- Carry the rotor of a robot joint's motor and turn its gear, with the arm's cables passing through the middle in a slow-turning 20 mm tube.
- Depths are from the front face.
- Gear input: 39.9 mm bore over the first 1.7 mm, four M3 screws on a 29 mm circle.
- Grease seal with a 39.9 mm lip, at 2.5 to 6.5 mm. A second seal, 35 mm outside, sits within the shaft at 5 to 9 mm and runs on the tube.
- Ball bearings, 40 mm bore, 6 mm wide, at 7.5 and 39.5 mm. They go on from the two ends.
- Magnet rotor: 51 mm bore, from 18 to 35 mm, bonded.
- Brake disc: at 49.5 to 52 mm, 39 mm across its flats, sliding; 1.2 N m.
- Rear end at 62.1 mm: takes a hub with a 37.34 mm sleeve, 4.2 mm long, pressed in.
- About 2 N m at 2,000 rpm; 80 a year.

Seal lip and sliding brake disc both need a hard surface, so the shaft is 42CrMo4: turned, tapped and flatted, then hardened and ground on its seats, seal track and flats. The seal track is plunge-ground, so that no spiral marks pump grease past the lip.

Torque doesn't size the wall. At 1.5 mm, 2 N m gives under 1 MPa of shear. The 37 mm bore clears the tube and keeps the rotating mass low.

The bearing seats are 40 mm, but the ends are 39.9 mm, so each bearing slips over the seal track or the brake's flats and is pressed only on its last stretch. Shoulders 42.2 mm across stop them.

The rotor sits on two lands, each 2.5 mm wide, with the shaft cut back between them, and stops against a collar.

Two flats, 39 mm apart, drive the brake disc; 0.85 mm of wall is left where they pass the hub's seat. That seat is 37.3 mm, for 0.04 mm of interference. At the front a 5 mm wall takes the M3 threads and leaves a 21 mm hole for the tube.

CAD program (CadQuery, mm):

```python
"""Large motor shaft. Hollow motor shaft: the wave generator is screwed to its front, and two flats drive the brake disc.
The front face is at z = 11.5; depths from it run toward -z."""

import cadquery as cq

FIT = 0.03  # play of a pilot, off the shaft
SHAFT_STEP = 0.1  # the ends of the motor shaft are so much thinner than its seats, so that the bearings slip over them
EDGE = 0.3  # lead-in chamfer
SEAL_W = 4
SPRING_H = 1.2
TUBE_WALL = 1
LAND = 2.5  # under each end of the large rotor
TUBE_BALL_W = 4
READ_HEAD, AIR_GAP = (4, 8, 2.1), 0.4  # of the motor's encoder: radial, along the track, height
MOTOR_RING_T = 1.4

z_gear, bore = 9, 18
fine = 3
pillar = 19
cam_pcd = 29
stack, motor_l, rotor_bore = 13, 24, 51
shaft, shaft_bore, ball_w, tube_seal = 40, 37, 6, 35

hub_seat = shaft_bore + 0.3
tube = bore + 2 * TUBE_WALL
shaft_end = shaft - SHAFT_STEP
overhang = (motor_l - stack) / 2
# toward the output
z_cam = z_gear + 2.5
# toward the board
z_wall = z_gear - SEAL_W - 1 - ball_w
z_stack = z_wall - 1 - overhang
z_shield = z_stack - stack - overhang - 1
z_brake = z_shield - ball_w - SPRING_H - 1.3
z_board = z_brake - pillar
z_rear = z_board + READ_HEAD[2] + AIR_GAP + MOTOR_RING_T
z_tail = z_rear + 1
rear, fore = z_shield - ball_w - 0.5, z_wall + ball_w + 0.5  # ends of the motor's bearing seats on the shaft

r, seat, end = shaft / 2, (rotor_bore - FIT) / 2, shaft_end / 2
front, back = z_stack + 2, z_stack - stack - 2

outside = [
    (end - EDGE, z_tail), (end, z_tail + EDGE), (end, rear), (r, rear), (r, z_shield),
    # the rotor sits on two lands
    (r + 1.1, z_shield), (r + 1.1, back), (seat - EDGE, back), (seat, back + EDGE), (seat, back + LAND),
    (r, back + LAND), (r, front - LAND), (seat, front - LAND), (seat, front),
    (seat + 1, front), (seat + 1, front + 1.2), (r + 1.1, front + 1.2), (r + 1.1, z_wall),
    (r, z_wall), (r, fore), (end, fore), (end, z_cam - 0.5), (end - 0.5, z_cam),
]
inside = [
    (hub_seat / 2, z_tail), (hub_seat / 2, z_tail + TUBE_BALL_W + 1), (shaft_bore / 2, z_tail + TUBE_BALL_W + 1),
    (shaft_bore / 2, z_cam - 6 - SEAL_W - 2), (tube_seal / 2, z_cam - 6 - SEAL_W), (tube_seal / 2, z_cam - 5),
    (tube / 2 + 0.5, z_cam - 5), (tube / 2 + 0.5, z_cam - EDGE), (tube / 2 + 0.5 + EDGE, z_cam),
]

result = (
    cq.Workplane("XZ")
    .polyline(outside + inside[::-1])
    .close()
    .revolve(360, (0, 0), (0, 1))
    # screw holes of the wave generator
    .copyWorkplane(cq.Workplane("XY", origin=(0, 0, z_cam)))
    .polarArray(cam_pcd / 2, 0, 360, 4)
    .circle(fine / 2)
    .cutBlind(-5)
    # flats for the brake disc
    .copyWorkplane(cq.Workplane("XY", origin=(0, 0, z_brake - 1)))
    .rarray(shaft, 1, 2, 1)
    .rect(1, shaft)
    .cutBlind(-pillar)
)
```
